This rolling section of a robot carries the wrist and a 16 kg load 290 mm ahead of the wrist centre, the datum here. Its root meets a flange 563 mm back, with a 110 mm spigot, twelve M5 threads on a 136 mm circle and a 5 mm locating pin on that circle, midway between two threads on the bend reducer's side. On one side, 40 mm out, sits the bend reducer: pilot 74 mm, flange 120 mm, nine M5 threads over 240° of a 108 mm circle. Opposite, a yoke turns on a 35 × 47 × 7 mm bearing from 50 to 57 mm out. A 28 mm drive shaft runs along the middle, with a 25 × 47 × 12 mm bearing 42 to 54 mm back and a 40 mm seal behind it. A cross shaft lies on the bend axis in 22 mm bearings. Their gears run in grease. The yoke sweeps 49 mm from the bend axis, and 65 mm beside the reducer. All but the root's last 160 mm must enter a 250 mm round opening. 150 a year.

The shaft needs a straight way through and the load needs stiffness, so the body is a tube, cast in A356 round a core. It grows from about 76 mm across just behind the tip to 90 mm at 160 mm back and 124 mm at the root. The wall is 6 mm. At 160 mm back, the load makes 157 × 0.45 = 71 N m, only about 2 MPa, so stiffness and sound casting set the wall, not strength.

Four round ribs lead into a 150 mm collar, which takes the root screws from the front.

The tip is a barrel of 45 mm radius, 4 mm inside the yoke's sweep. Its reducer flange has a radius of 62 mm, 3 mm clear. The yoke's bearing sits on a 35 mm journal cut from the same casting, with a circlip groove. This journal must run true to the reducer's pilot within 0.03 mm. It is cut from the other side, so each piece has to be measured. An opening in front lets the drive shaft and its gear in.

The part in FreeCAD (millimetres):

```python
"""Forearm."""

import math

import FreeCAD as App
import Part
from FreeCAD import Vector

STOCK = 3  # machining allowance on castings
LEAD = 0.5  # lead-in chamfer
MARK_D, MARK_DEPTH = 3, 1.5  # drilled marks that meet across a joint where its encoder is set
M5_CLEAR, M6_PITCH = 5.5, 1
ROOT_X, COLLAR_X, COLLAR_R, COLLAR_SCREW_R, ROOT_BORE, FOREARM_WALL = 563, 535, 75, 68, 110, 6
TUBE = [(20, 36), (60, 38), (90, 41), (115, 44), (160, 45), (240, 46), (305, 47), (370, 50), (435, 54), (COLLAR_X, 62)]  # along it, radius
ROOT_RIBS, ROOT_RIB_R, ROOT_RIB_LINE = 4, 8, ((400, 42.5), (532, 60))  # round ribs that rise to the collar, and their centre line
TIP_R, TIP_NEAR, TIP_FAR, TIP_FLANGE_R, TIP_FLANGE_T = 45, 46, 40, 62, 10
TIP_BORE = 50
CROSS_FACE = 26
JOURNAL_END = 57
JOURNAL_TIP = 62
YOKE_IN = 50
FRONT_BEARING_X = 42
BEND_SEAL_X = 61.5
BEND_PILOT, BEND_BACK, BEND_CIRCLE, BEND_SCREWS = 74, 9, 108, 9
B6807 = (35, 47, 7)
B6005 = (25, 47, 12)
BF608 = (8, 22, 7)
SEAL_28 = (28, 40, 7)
CLIP_35 = (35, 33, 1.5, 1.6, 43)
X, Y, Z, O = Vector(1, 0, 0), Vector(0, 1, 0), Vector(0, 0, 1), Vector(0, 0, 0)


def polar(r, angle):
    return Vector(r * math.cos(math.radians(angle)), r * math.sin(math.radians(angle)), 0)


def at(spot, way=Z):
    """A place whose z points along way; its x is the product's x, or y if way lies along x."""
    x = Y if abs(way.x) > 0.99 else X
    return App.Placement(spot, App.Rotation(x, way.cross(x), way, "ZXY"))


def ring(centre, way, diameter, count, start=0, step=None):
    """Spots on a bolt circle."""
    return [at(centre, way).multVec(polar(diameter / 2, start + k * (step or 360 / count))) for k in range(count)]


def arms(points):
    """For each corner (u, v) or (u, v, radius): its point, radius, the ways to its neighbours and half the angle between them."""
    for k, point in enumerate(points):
        p, size = Vector(point[0], point[1], 0), point[2] if len(point) > 2 else 0
        before, after = points[k - 1], points[(k + 1) % len(points)]
        a = (Vector(before[0], before[1], 0) - p).normalize()
        b = (Vector(after[0], after[1], 0) - p).normalize()
        yield p, size, a, b, a.getAngle(b) / 2


def corners(points):
    """For each corner: where it starts, its arc's middle if it is round, and where it ends."""
    for p, size, a, b, half in arms(points):
        if size:
            run = size / math.tan(half)
            yield p + a * run, p + (a + b).normalize() * (size / math.sin(half) - size), p + b * run
        else:
            yield p, None, p


def inset(points, by):
    """The corners of a convex outline, moved inward."""
    moved = []
    for p, size, a, b, half in arms(points):
        q = p + (a + b).normalize() * (by / math.sin(half))
        moved.append((q.x, q.y, size - by if size else 0))
    return moved


def closed(turns):
    edges = []
    for (start, middle, end), (following, *_) in zip(turns, turns[1:] + turns[:1]):
        if middle is not None:
            edges.append(Part.Arc(start, middle, end).toShape())
        if (following - end).Length > 1e-6:
            edges.append(Part.LineSegment(end, following).toShape())
    return Part.Wire(edges)


def outline(points):
    """A wire through corners (u, v) or (u, v, radius)."""
    return closed(list(corners(points)))


def wrap(*circles):
    """A wire drawn anticlockwise round circles (u, v, radius)."""
    ways = []
    for (u0, v0, r0), (u1, v1, r1) in zip(circles, circles[1:] + circles[:1]):
        ways.append(math.degrees(math.atan2(v1 - v0, u1 - u0) - math.acos((r0 - r1) / math.hypot(u1 - u0, v1 - v0))))
    turns = []
    for k, (u, v, r) in enumerate(circles):
        sweep = (ways[k] - ways[k - 1]) % 360
        turns.append(tuple(Vector(u, v, 0) + polar(r, ways[k - 1] + sweep * part) for part in (0, 0.5, 1)))
    return closed(turns)


def spun(points, spot=O, way=Z):
    """A turned piece from half its section, (radius, z) or (radius, z, rounding)."""
    solid = Part.Face(outline(points).rotated(O, X, 90)).revolve(O, Z, 360)
    solid.Placement = at(spot, way)
    return solid


def slab(wire, y0, y1):
    """A side outline (x, z) from y0 to y1."""
    return Part.Face(wire.rotated(O, X, 90).translated(Y * y0)).extrude(Y * (y1 - y0))


def boss(spot, way, d, height, edge):
    """A round boss with draft, standing on spot."""
    return spun([(0, 0), (d / 2 + height * 0.04, 0), (d / 2, height, edge), (0, height)], spot, way)


def smooth(rows, count):
    """Rows at even steps, on curves that pass through the given ones and never overshoot them."""
    rates = [[(v - u) / (b[0] - a[0]) for u, v in zip(a, b)] for a, b in zip(rows, rows[1:])]
    slopes = [rates[0], *([2 * p * q / (p + q) if p * q > 0 else 0 for p, q in zip(a, b)] for a, b in zip(rates, rates[1:])), rates[-1]]
    for i in range(count):
        s = rows[0][0] + (rows[-1][0] - rows[0][0]) * i / (count - 1)
        k = max(j for j in range(len(rows) - 1) if rows[j][0] <= s)
        h = rows[k + 1][0] - rows[k][0]
        t = (s - rows[k][0]) / h
        yield [(1 + 2 * t) * (1 - t) ** 2 * a + t * (1 - t) ** 2 * h * p + t * t * (3 - 2 * t) * b + t * t * (t - 1) * h * q for a, b, p, q in zip(rows[k], rows[k + 1], slopes[k], slopes[k + 1])]


POINT = math.tan(math.radians(20))  # a 140 degree drill


def hole(way, spot, d, depth, kind="drill", above=0):
    """A hole from the surface at spot; kind: drill, tap (M6) or ream; above: cast metal over the spot."""
    r = d / 2
    if kind == "drill":
        return spun([(0, above), (r, above), (r, -depth), (0, -depth - r * POINT)], spot, way)
    core, further = ((d - M6_PITCH) / 2, 2 * M6_PITCH) if kind == "tap" else (r - 0.1, 1)
    return spun([(0, above), (r, above), (r, -depth), (core, -depth), (core, -depth - further), (0, -depth - further - core * POINT)], spot, way)


def pocket(way, spot, d, height):
    """A round pocket with its floor at spot."""
    return Part.makeCylinder(d / 2, height, spot, way)


def spigot(way, spot, d, height, clear):
    """A round journal left standing on spot, in a cleared circle."""
    return spun([(d / 2, 0), (clear / 2, 0), (clear / 2, height), (d / 2 - LEAD, height), (d / 2, height - LEAD)], spot, way)


def back_face(way, spot, inner, outer, width):
    """A ring that a disc cutter takes out under spot: the far side of a collar, or a groove."""
    return spun([(inner / 2, 0), (inner / 2, -width), (outer / 2 + 5, -width), (outer / 2 + 5, 0)], spot, way)


def seat(way, spot, d, depth):
    """An H7 bore with a lead-in, from the face at spot."""
    return spun([(0, 0), (d / 2, 0), (d / 2, depth - LEAD), (d / 2 + LEAD, depth), (0, depth)], spot - way * depth, way)


COLLAR_HOLES = ring(X * ROOT_X, X, 2 * COLLAR_SCREW_R, 12, 15)
TIP_PORTS = [(way * TIP_R + Y * 8, way) for way in (Z, -Z)]  # grease inlet and outlet
BEND_CASE_HOLES = ring(Y * TIP_FAR, Y, BEND_CIRCLE, BEND_SCREWS, 60, 30)
FOREARM_BOSSES = [(138, 0, 58), (237, 0, 58)]
FOREARM_FEATURES = [
    # root face
    Part.makeBox(STOCK + 3, 2 * COLLAR_R + 8, 2 * COLLAR_R + 8, Vector(ROOT_X, -COLLAR_R - 4, -COLLAR_R - 4)),
    # root pilot
    seat(X, X * ROOT_X, ROOT_BORE, 7),
    # screw seat
    back_face(X, X * COLLAR_X, 2 * COLLAR_SCREW_R - 9.5, 2 * COLLAR_R, 6),
    # collar screws
    *(hole(X, spot, M5_CLEAR, ROOT_X - COLLAR_X + 1) for spot in COLLAR_HOLES),
    # collar dowel
    hole(X, Vector(ROOT_X, COLLAR_SCREW_R, 0), 5, 8.3, "ream"),
    # reducer seat
    pocket(Y, Y * TIP_FAR, 2 * TIP_FLANGE_R + 8, STOCK + 1),
    # reducer pilot
    seat(Y, Y * TIP_FAR, BEND_PILOT, BEND_BACK + 1),
    # gear room
    pocket(Y, Y * -CROSS_FACE, 54, CROSS_FACE + TIP_FAR - BEND_BACK),
    # reducer screws
    *(hole(Y, spot, M5_CLEAR, TIP_FLANGE_T + 1) for spot in BEND_CASE_HOLES),
    # journal end
    pocket(-Y, Y * -JOURNAL_TIP, 50, STOCK + 2),
    # journal
    spigot(-Y, Y * -YOKE_IN, B6807[0], JOURNAL_TIP - YOKE_IN, 76),
    # circlip groove
    back_face(-Y, Y * -(JOURNAL_END + CLIP_35[3]), CLIP_35[1], CLIP_35[0], CLIP_35[3]),
    # bearing flange recess
    pocket(-Y, Y * -JOURNAL_END, BF608[1] + 6, JOURNAL_TIP - JOURNAL_END),
    # cross shaft bore
    seat(-Y, Y * -JOURNAL_END, BF608[1], JOURNAL_END - CROSS_FACE + 1),
    # screw seats
    *(pocket(-Y, spot + Y * (1 - TIP_FLANGE_T), 10, 4) for spot in BEND_CASE_HOLES),
    # end cap bore
    pocket(-X, X * (FRONT_BEARING_X - 1), TIP_BORE, FRONT_BEARING_X + TIP_R + 2),
    # front bearing
    pocket(-X, X * (FRONT_BEARING_X + B6005[2]), B6005[1], B6005[2] + 1),
    # seal seat
    pocket(-X, X * BEND_SEAL_X, SEAL_28[1], SEAL_28[2] + 1)]
FOREARM_JIG = [
    # accessory bosses
    *(hole(Z, Vector(*spot), 6, 10, "tap", 1) for spot in FOREARM_BOSSES),
    # zero mark
    hole(Z, Vector(0, 10 - TIP_NEAR, TIP_R), MARK_D, MARK_DEPTH, above=1),
    # grease ports
    *(hole(way, spot, 6, TIP_R - 22, "tap", 1) for spot, way in TIP_PORTS)]


def wall(start, curve, rest):
    """A piece turned about the x axis, with a smooth curve (radius, x) in its section."""
    spline = Part.BSplineCurve()
    spline.interpolate([Vector(r, 0, x) for r, x in curve])
    lines = Part.makePolygon([Vector(r, 0, x) for r, x in (curve[-1], *rest, *start, curve[0])])
    solid = Part.Face(Part.Wire([spline.toShape(), *lines.Edges])).revolve(O, Z, 360)
    solid.Placement = at(O, X)
    return solid


def tip_pad(z):
    """A drafted pad from the middle plane to z, rounded there."""
    pad = [(10, -TIP_NEAR + 1.5), (90, -TIP_NEAR + 1.5, 6), (112, -30), (112, 0), (10, 0)]
    top = outline(inset(pad, abs(z) * math.tan(math.radians(2)))).translated(Z * z)
    solid = Part.makeLoft([outline(pad), top], True, True)
    return solid.makeFillet(4, [e for e in solid.Edges if abs(e.CenterOfMass.z - z) < 1e-3])


def fairing(x, z):
    """A drafted fairing behind a boss."""
    less = 18 * math.tan(math.radians(4))
    foot = wrap((x, 0, 8.5), (x + 42, 0, 4)).translated(Z * (z - 18))
    top = wrap((x, 0, 8.5 - less), (x + 42, 0, 4 - less)).translated(Z * z)
    side = outline([(x - 12, z - 20), (x + 50, z - 20), (x + 50, z - 16), (x + 6, z - 1), (x - 12, z - 1)])
    return Part.makeLoft([foot, top], True, True).common(slab(side, -12, 12))


def forearm_casting():
    end = ROOT_X + STOCK
    skin = [(r, x) for x, r in smooth(TUBE, 18)]
    inside = [(r - FOREARM_WALL, x) for r, x in skin if 100 < x < COLLAR_X - 40]

    forearm = wall([(0, TUBE[0][0])], skin, [(0, COLLAR_X)])
    forearm = forearm.fuse(spun([(0, COLLAR_X - 5.5), (60, COLLAR_X - 5.5), (COLLAR_R, COLLAR_X - 2, 3), (COLLAR_R, end), (0, end)], O, X))
    foot, head = (Vector(x, 0, r) for x, r in ROOT_RIB_LINE)
    rib = Part.makeCylinder(ROOT_RIB_R, (head - foot).Length, foot, head - foot)
    forearm = forearm.fuse([rib.rotated(O, X, 360 * k / ROOT_RIBS) for k in range(ROOT_RIBS)])
    forearm = forearm.fuse(spun([(0, -TIP_FAR - STOCK), (TIP_FLANGE_R, -TIP_FAR - STOCK), (TIP_FLANGE_R, TIP_FLANGE_T - TIP_FAR, 2), (TIP_R, TIP_FLANGE_T - TIP_FAR + 1, 3), (TIP_R, TIP_NEAR - 1, 6), (20.5, TIP_NEAR),
                                 (20.5, JOURNAL_TIP + STOCK), (0, JOURNAL_TIP + STOCK + 1)], O, -Y))
    forearm = forearm.fuse([tip_pad(z) for z in (-26, 26)])
    forearm = forearm.fuse(slab(wrap((0, 0, TIP_FLANGE_R - 3), (100, 0, 22)), TIP_FAR - TIP_FLANGE_T + 1.5, TIP_FAR - 1))  # web from the flange to the tube
    forearm = forearm.fuse([boss(Vector(*spot) - Z * 18, Z, 19, 18, 1.5) for spot in FOREARM_BOSSES])
    for x, _, z in FOREARM_BOSSES:  # a fairing behind each
        forearm = forearm.fuse(fairing(x, z))
    forearm = forearm.removeSplitter()
    forearm = forearm.cut(wall([(0, -70), (20.5, -70), (20.5, FRONT_BEARING_X + 6), (17, FRONT_BEARING_X + 9), (17, BEND_SEAL_X + 4), (30, BEND_SEAL_X + 14)], inside,
                               [(ROOT_BORE / 2 - STOCK, COLLAR_X - 20), (ROOT_BORE / 2 - STOCK, end + 5), (0, end + 5)]))
    return forearm.cut(Part.makeCylinder(23, 57 + CROSS_FACE, Y * (3 - CROSS_FACE), Y))


result = forearm_casting().cut(FOREARM_FEATURES + FOREARM_JIG).removeSplitter()
Part.show(result)
```
